- Three of these hold a resolver's stator in a motor's rear shield. The fitter slackens them, turns the stator to the winding's zero and locks it.
- Datum: resolver axis, and the shield face under the resolver's flange.
- The flange is 55 mm across and 2.5 mm thick, resting on that face. On the clamps' side of it the resolver's body goes on, 50.8 mm across.
- One M3 screw for each clamp, 33 mm from the axis, head 5.5 mm across.
- The clamp must press on the flange at any setting and never on the shield alone.
- Load: light vibration; the resolver itself takes almost no torque.
- Warm and dry, inside a closed chamber.
- 4,500 a year.

A round clamp works however it is turned about its screw, so it needs no locating and can be turned complete from bar. Stainless 303 cuts freely and won't rust in the chamber.

It is a stepped washer with a 3.4 mm hole. The 14 mm head reaches in to 26 mm from the resolver's axis and so laps the flange by 1.5 mm, 0.6 mm clear of the resolver's body. The 10 mm foot stops at 28 mm, 0.5 mm clear of the flange's edge, so the stator can still be turned.

The foot is 2.3 mm high beside a 2.5 mm flange. That leaves 0.2 mm under it, so the screw pulls the head onto the flange before the foot can touch the shield. The head is 2.5 mm thick.

The model, in OpenSCAD:

```openscad
// Resolver clamp. Its rim bears on the resolver's flange before its foot reaches the shield.
//
// Built about its own screw's axis, 33 mm from the resolver's; Z = 0 is the shield face, and Z points to the screw's head.

$fn = 96;

clearance_3 = 3.4;
resolver_flange_t = 2.5;
clamp_d = 14;
clamp_foot_d = 10;
clamp_t = 2.5;
clamp_gap = 0.2;

// A closed outline of (diameter, z), ready to be revolved about Z.
module half_section(points) {
    polygon([for (p = points) [p[0] / 2, p[1]]]);
}

clamp_profile = [
    [clearance_3, clamp_gap],
    [clamp_foot_d, clamp_gap],
    [clamp_foot_d, resolver_flange_t],
    [clamp_d, resolver_flange_t],
    [clamp_d, resolver_flange_t + clamp_t],
    [clearance_3, resolver_flange_t + clamp_t]
];

rotate_extrude() half_section(clamp_profile);
```
